The outer cover of a mower's drive wheel is still to be designed. It hides the axle nut, keeps grass out of the wheel and should read as five spokes. It must come off for service without damage.

Heights are from the wheel's mid-plane, outward. The rim has a bore of 164 mm with a shoulder at 15, which starts at radius 80.5. Five catches in the bore, 72 degrees apart and 14.8 wide, stand in to radius 81.45; their undersides start at 17.2. A screwdriver reaches the cover from behind at each catch. At the same five angles, on radius 52, the wheel has 4.3 mm holes in bosses that end at 8.5. The wheel's web lies at 7. The nut and shaft end reach 18, within radius 8. Nothing may pass 23.

It gets kerb scrapes, sun and mud. 60,000 a year.

Polypropylene suits a cover that snaps in and is levered out again: it bends without cracking. In the sun plain polypropylene turns brittle, so the cover needs a UV-stabilised grade. It is injection moulded with a 2.2 mm wall throughout, so the raised spokes are hollow behind and don't sink.

The edge has a radius of 81.9 mm and lies between the shoulder at 15 and the catches at 17.2, which its 2.2 mm fills. Each catch overlaps it by 0.45 mm, a local strain of about half a percent as it passes.

The middle rises to 21, which leaves 0.8 mm over the shaft's end and 2 mm to the outer limit. Between the spokes the face drops to 15, with pockets 3.5 mm deeper that still clear the web.

Five pegs, 3.9 mm across at their tips, reach 4 mm into the wheel's holes and keep the face from turning. Solid ones would be 4.2 mm thick at the root, nearly twice the wall, and each would leave a sink mark on its spoke. So they are crosses, with webs 1.3 mm thick at the root, six tenths of the wall. A 0.6 mm flat on the edge, midway between two catches, takes the gate, so its scar can't touch the rim.

The model, in CadQuery:

```python
"""Wheel face. A small flat on its rim, midway between two catches, keeps the scar of the gate off the wheel."""

import math
import cadquery as cq

RIM_R = 84
TREAD = 38
SPOKES = 5
WEB = (3.5, 7)
FACE_SEAT = 15
FACE_R = 81.9
FACE_WALL = 2.2
FACE_PEG = 52
PEG_WEB = 1.3  # thickness at the root of a peg's cross, six tenths of the wall
GATE_FLAT = 0.6  # on the rim of the five-spoke face


def peg(x, y, root, tip, d, draft=0.6):
    """A drafted boss, pin or cored hole, d across at its tip."""
    length = abs(tip - root)
    return cq.Workplane(obj=cq.Solid.makeCone(d / 2 + length * math.tan(math.radians(draft)), d / 2, length,
                                              cq.Vector(x, y, root), cq.Vector(0, 0, tip - root)))


def turned(profile):
    """A solid of revolution about an upright axis, through corners (r, z)."""
    return cq.Workplane("XZ").polyline(profile).close().revolve(360, (0, 0, 0), (0, 1, 0))


def spoke_outline(wide):
    """Corners of the star of spokes."""
    corners = ((21 + wide, -8.8 - wide), (77, -3.2 - wide), (77, 3.2 + wide), (21 + wide, 8.8 + wide))
    angles = [2 * math.pi * k / SPOKES for k in range(SPOKES)]
    return [(x * math.cos(a) - y * math.sin(a), x * math.sin(a) + y * math.cos(a)) for a in angles for x, y in corners]


def face_body(inset):
    """The five-spoke face as a solid, or what lies that far under it."""
    grow, floor = inset * 0.6, FACE_SEAT - inset
    body = (
        cq.Workplane(origin=(0, 0, floor - 1))
        .polyline(spoke_outline(3.2 - grow)).close()
        .workplane(offset=23 - FACE_SEAT)
        .polyline(spoke_outline(-0.6 - grow)).close()
        .loft(ruled=True)
        .intersect(turned([(0, 5), (76, 5), (76, 18.8 - inset), (24, 21 - inset), (0, 21 - inset)]))
        .union(turned([(0, 5), (FACE_R + inset, 5), (FACE_R + inset, FACE_SEAT + FACE_WALL - inset),
                       (79.8 - grow, FACE_SEAT + FACE_WALL - inset), (78.6 - grow, 19.6 - inset),
                       (74.4 + grow, 19.6 - inset), (71 + grow, floor), (0, floor)]))
    )
    pocket = (
        cq.Workplane(origin=(0, 0, floor + 0.5))
        .polyline([(27, 13), (65, 9), (62, 25), (25, 36), (20.7, 21.7)]).close()
        .offset2D(-3.2).offset2D(3.2 + grow)
        .extrude(-4, taper=30)
    )
    for k in range(SPOKES):
        body = body.cut(pocket.rotate((0, 0, 0), (0, 0, 1), 360 * k / SPOKES))
    return body


def peg_webs():
    """The two webs of the first spoke's peg. They cross, and a solid peg would leave a sink mark on the spoke."""
    root, tip = 18.6, WEB[0] + 1
    plane = cq.Workplane(origin=(FACE_PEG, 0, root))
    along = plane.rect(6, PEG_WEB).extrude(tip - root, taper=0.6)
    across = cq.Workplane(origin=(FACE_PEG, 0, root)).rect(PEG_WEB, 6).extrude(tip - root, taper=0.6)
    return along.union(across).intersect(peg(FACE_PEG, 0, root, tip, 3.9))


face = face_body(0).cut(face_body(FACE_WALL))
face = face.cut(
    cq.Workplane(origin=(-RIM_R, -20, 0)).box(RIM_R + GATE_FLAT - FACE_R, 40, TREAD, centered=False)
)
webs = peg_webs()
for k in range(SPOKES):
    face = face.union(webs.rotate((0, 0, 0), (0, 0, 1), 360 * k / SPOKES))

result = face
```
